Close the underside of one upper body shell, so that nobody looks up into the robot through its scanning slot.

The datum is the robot's middle, at the height of the shell's lower rim. The whole rim measures 694 x 824 outside, with 45 mm corners and a 4 mm wall; this shell is one end of it. From 196 lengthways inward the frame needs the space.

A scanner head, at most 54 across, rises past the rim 368 from the middle. It scans level, 12 below the rim. The base's top lies 8 below the rim and may vary with forming. For service the shell slides away endways with this part on it, while the scanner stays.

It carries only its own weight. It should match the white shell. Indoors, 120 a year.

This is a flat cover, so I cut it from 3 mm ABS sheet on a router. A laser would melt the edges, and ABS gives off hydrogen cyanide under it. It bonds well to an ABS rim and takes the same paint. Thickness is what matters: 3 mm leaves 5 to the base's top and 9 above the scan plane.

The outline is 693 x 823, half a millimetre inside the rim along the sides and a little more at the corners, so no edge shows beyond the shell. It ends at 196 from the middle, where the frame begins.

A closed hole round the scanner would trap the shell. The cut-out is therefore a U, 60 wide, with its round end at the scanner's axis and its open end toward the middle. The shell slides off past the head with 3 mm to spare on each side even at the head's widest.

The model, in CadQuery:

```python
"""Slot ceiling. Closes an upper shell over the scanning slot."""

import cadquery as cq

HATCH_Y = 196
BODY_X, BODY_Y = 347, 412  # half width and half length at the lower rim
BODY_CORNER = 45
CEILING_T = 3
SCANNER_Y = -368
SCANNER_S = 60

ceiling = (
    cq.Workplane("XY")
    .rect(2 * BODY_X - 1, 2 * BODY_Y - 1)
    .extrude(-CEILING_T)
    .edges("|Z")
    .fillet(BODY_CORNER + 2)
    .moveTo(0, -HATCH_Y)
    .rect(2 * BODY_X, 2 * BODY_Y, centered=(True, False))
    .cutBlind(-CEILING_T)
    # open inward, so that the shell slides off past the 2D lidar's head
    .moveTo(-SCANNER_S / 2, -HATCH_Y)
    .lineTo(-SCANNER_S / 2, SCANNER_Y)
    .threePointArc((0, SCANNER_Y - SCANNER_S / 2), (SCANNER_S / 2, SCANNER_Y))
    .lineTo(SCANNER_S / 2, -HATCH_Y)
    .close()
    .cutBlind(-CEILING_T)
)

result = ceiling
```
